- Middle body of a 60 mm square servo motor: holds the stator, carries its heat away, joins the two end pieces. 12,000 a year.
- Datum: front end face, z rearward; y = -30 is the underside. The end pieces stand 59 mm apart.
- Each end piece has a spigot 55.96 across and 3.5 long with an O-ring, and a 2 mm dowel at (-12.5, 27.5) reaching in 3 mm for clocking only.
- Stator: steel, 55.08 across, z = 12 to 54, entering from the front. A ring 55.6 across follows it to z = 5.1. The winding's rear insulator is 53.5 across.
- Four M3 screws pass the full length at radius 31.5, at 58.5° and each quarter turn on.
- M5 mounting screws and their driver need free corners at (±24.75, ±24.75).
- Underside: a terminal plug 15.9 x 8.3, corners R2.2, at z = 8.1; four M2.5 screws at x = ±12.5, z = 15.5 and 51.5; a 2 mm spring pin at z = 19.5 that keys the stator.
- A socket base with a gasket covers these. It stands on four bare metal feet, 4.8 across, round the M2.5 screws; they connect the housing to the earth lead.
- Torque 3.8 N m; body up to 95 °C.

The outline and the free corners are the same along the whole length, so I extrude 6063-T6, saw it to 59 mm and machine only the ends, seats, window and holes. The corner channels have R5 floors about the M5 screws and leave a 2.5 mm wall over the stator.

The stator's seat is bored to 55.00, an interference of 0.08 mm. Heated to 150 °C it opens by about 0.16 mm, so the stator drops in to a shoulder at z = 54, where the bore narrows to 54 mm. At 95 °C the aluminium outgrows the steel by about 0.045 mm. The fit eases, and the keying pin in its drilled hole backs it up.

The front register of 56 mm runs on to z = 11, so that the 55.6 mm ring can follow. The rear register is 3.7 mm deep for the 3.5 mm spigot. Dowel holes are 2.2 mm, so the spigots alone do the centring. The outside is painted, but a spot 6 mm across is masked round each M2.5 hole: the socket base's feet must stand on bare metal, or the paint cuts the housing off from the earth lead.

The part in CadQuery (millimetres):

```python
"""Housing. z = 0 is its front end face.

Names that end in _AT, _ATS or _END are distances from the motor's mounting face, 10.5 in front of that.
"""

import math
import cadquery as cq

FRAME = 60
MOUNT_CIRCLE = 70
CHANNEL_R, CHANNEL_EDGE_R = 5, 2  # the channels clear the mounting screws
FLANGE_T = 10.5
HOUSING_L = 59
TIE_CIRCLE, TIE_ANGLE = 63, 13.5  # the four M3 screws, each to one side of a diagonal
LEAD_IN = 0.5
CLEARANCE = {2: 2.4, 2.5: 2.9, 3: 3.4}
HOUSING_AT = FLANGE_T
HOUSING_REGISTER = 56
REGISTER_DEPTH = 3.7
DOWEL_XY = (-12.5, 27.5)
DOWEL_HOLE_DEPTH = 4
DOWEL_SLIP = 2.2  # loose on the 2 mm dowels, so that the spigots alone centre
SHEET_T = 0.35
SHEETS = 120
STACK_AT = 22.5
STACK_L = SHEETS * SHEET_T  # gauged under the press: at most this long, and at most one sheet shorter
STACK_END = STACK_AT + STACK_L
STATOR_D = 55
EXTRUDED_BORE = 54
KEY_PIN_AT = 30
KEY_PIN_D = 2
INSULATOR_H = 5.3
BOARD_T = 1.6
RING_AT = STACK_AT - INSULATOR_H - BOARD_T
TERMINAL_T = 0.8
TERMINAL_RISE = 1
WINDOW = (16, 8.4)
WINDOW_R = 2.2
WINDOW_DEPTH = 4
LEAD_AT = RING_AT + BOARD_T + TERMINAL_RISE + TERMINAL_T / 2
POWER_SOCKET_AT = 42
BASE_SCREW_X = 12.5
BASE_SCREW_ATS = (26, 62)
BASE_HOLE_DEPTH = 7.5


def polar(radius, angle):
    return radius * math.cos(math.radians(angle)), radius * math.sin(math.radians(angle))


DIAGONALS = (45, 135, 225, 315)
MOUNT_XY = [polar(MOUNT_CIRCLE / 2, a) for a in DIAGONALS]
TIE_XY = [polar(TIE_CIRCLE / 2, a + TIE_ANGLE) for a in DIAGONALS]
BASE_SCREW_XY = [(side * BASE_SCREW_X, at - POWER_SOCKET_AT) for at in BASE_SCREW_ATS for side in (-1, 1)]
CHANNEL = MOUNT_XY[0][0] - CHANNEL_R  # from the middle to a channel's wall


def register(d, face, way):
    """The inside of the bore that takes a spigot, from the mouth to the floor."""
    return [(d / 2 + LEAD_IN, face), (d / 2, face + way * LEAD_IN), (d / 2, face + way * REGISTER_DEPTH)]


def underside(z=0):
    """The frame's lower face: its normal points outward and its y along the shaft."""
    return cq.Workplane("XZ", origin=(0, -FRAME / 2, z))


def housing_bore():
    """From the front: the register runs on round the connection ring, then the stator's seat down to its shoulder."""
    seat, shoulder = STACK_AT - HOUSING_AT, STACK_END - HOUSING_AT
    return [*register(HOUSING_REGISTER, 0, 1)[:2], (HOUSING_REGISTER / 2, seat - 2 * LEAD_IN), (STATOR_D / 2, seat), (STATOR_D / 2, shoulder)]


# Two crossed bars leave the channels at the corners
bar = cq.Workplane("XY").rect(FRAME, 2 * CHANNEL).extrude(HOUSING_L).edges("|Z").fillet(CHANNEL_EDGE_R)
housing = (
    bar.union(bar.rotate((0, 0, 0), (0, 0, 1), 90))
    .edges("|Z")
    .edges(cq.selectors.BoxSelector((-CHANNEL - 1, -CHANNEL - 1, -1), (CHANNEL + 1, CHANNEL + 1, HOUSING_L + 1)))
    .fillet(CHANNEL_R)
)
housing = housing.cut(cq.Workplane("XY").pushPoints(TIE_XY).circle(CLEARANCE[3] / 2).extrude(HOUSING_L))
bore = (
    cq.Workplane("XZ")
    .polyline([
        (0, 0), *housing_bore(), (EXTRUDED_BORE / 2, STACK_END - HOUSING_AT), (EXTRUDED_BORE / 2, HOUSING_L - REGISTER_DEPTH),
        *reversed(register(HOUSING_REGISTER, HOUSING_L, -1)), (0, HOUSING_L)])
    .close()
    .revolve(360, (0, 0), (0, 1))
)
housing = housing.cut(bore)
for z, depth in ((0, DOWEL_HOLE_DEPTH), (HOUSING_L, -DOWEL_HOLE_DEPTH)):
    housing = housing.cut(cq.Workplane("XY", origin=(*DOWEL_XY, z)).circle(DOWEL_SLIP / 2).extrude(depth))

# Under the socket base: the window, the stator's key pin and four M2.5
housing = (
    housing
    .cut(underside(LEAD_AT - HOUSING_AT).rect(*WINDOW).extrude(-WINDOW_DEPTH).edges("|Y").fillet(WINDOW_R))
    .cut(underside(KEY_PIN_AT - HOUSING_AT).circle(KEY_PIN_D / 2).extrude(-FRAME / 4))
    .cut(underside(POWER_SOCKET_AT - HOUSING_AT).pushPoints(BASE_SCREW_XY).circle(2.5 / 2).extrude(-BASE_HOLE_DEPTH))
)

result = housing
```
